- Adjustable end stop for a pneumatic slide: rubber takes the blow, then the sleeve's rim sets the position.
- It screws into an M8 × 1 thread, either 16.5 mm long in the slide's fixed rear cover or 13 mm long in the moving part. A soft-tipped screw clamps on its thread.
- Measured from the cover's rear face, with the slide back and its air off, the rim stands 18 mm forward in one place and 32.5 mm in the other. Both must be turned with a key from behind the cover.
- It holds a rubber buffer 15 mm long, 5.4 mm across at its base and 4.2 mm at its nose. The buffer stands 3 mm proud and is adjusted from behind by an M4 × 8 set screw.
- Loads: 0.04 J a stop; 1,000 N on the rim at rest.
- 2,000 a year, one design for all places.

One length has to serve both places. At 38 mm the sleeve still stands 5.5 mm behind the cover where its rim is furthest forward.

It is turned from 303 stainless and threaded M8 × 1 from end to end, so it can be set and clamped anywhere. The fine pitch moves the stop 1 mm a turn.

Inside, a 5.2 mm pocket 15 mm deep grips the buffer's 5.4 mm base and leaves the nose room to bulge. M4 thread follows to 25 mm for the set screw. Behind it a 4.1 mm hole lets that screw and its key through. The last 4 mm are broached as a hexagon for a 4 mm key, which turns the sleeve itself.

The thinnest section lies between thread root and pocket, about 15 mm². At 1,000 N it sees 68 MPa, which 303 carries easily.

The model, in build123d:

```python
"""Cushion sleeve. M8 x 1 over its whole length; the striking face lies on z = 0."""

import math
from build123d import *

CUSHION_D, CUSHION_L, CUSHION_LEAD = 8, 38, 0.6
CUSHION_POCKET_D = 5.2
CUSHION_POCKET_L = 15
CUSHION_THREAD_END = 25
CUSHION_BORE, CUSHION_KEY, CUSHION_KEY_L = 4.1, 4.05, 4
DOWN = (Align.CENTER, Align.CENTER, Align.MAX)
WAYS = {"+X": (1, 0, 0), "-X": (-1, 0, 0), "+Y": (0, 1, 0), "-Y": (0, -1, 0), "+Z": (0, 0, 1), "-Z": (0, 0, -1)}


def on(way, x, y, z):
    """A place whose z axis points that way: out of the face, for a hole or a screw."""
    return Location(Plane((x, y, z), z_dir=WAYS[way]))


def bore(d, depth, lead=0):
    """A flat-bottomed or through hole at each current place, with a lead-in."""
    Cylinder(d / 2, depth, align=DOWN, mode=Mode.SUBTRACT)
    if lead:
        Cone(d / 2, d / 2 + lead, lead, align=DOWN, mode=Mode.SUBTRACT)


def socket(key, depth):
    """A hexagon socket at each current place."""
    add(Solid.extrude(Face(Wire.make_polygon([Vector(key / math.sqrt(3), 0).rotate(Axis.Z, 60 * k) for k in range(6)])), (0, 0, -depth)), mode=Mode.SUBTRACT)


with BuildPart() as sleeve:
    Cylinder(CUSHION_D / 2, CUSHION_L, align=DOWN)
    chamfer(sleeve.edges().filter_by(GeomType.CIRCLE), CUSHION_LEAD)
    bore(CUSHION_POCKET_D, CUSHION_POCKET_L)
    bore(4, CUSHION_THREAD_END)  # M4 thread for the set screw
    with Locations(on("-Z", 0, 0, -CUSHION_L)):
        bore(CUSHION_BORE, CUSHION_L - CUSHION_THREAD_END)
    with Locations((0, 0, CUSHION_KEY_L - CUSHION_L)):
        socket(CUSHION_KEY, CUSHION_KEY_L)

result = sleeve.part
```
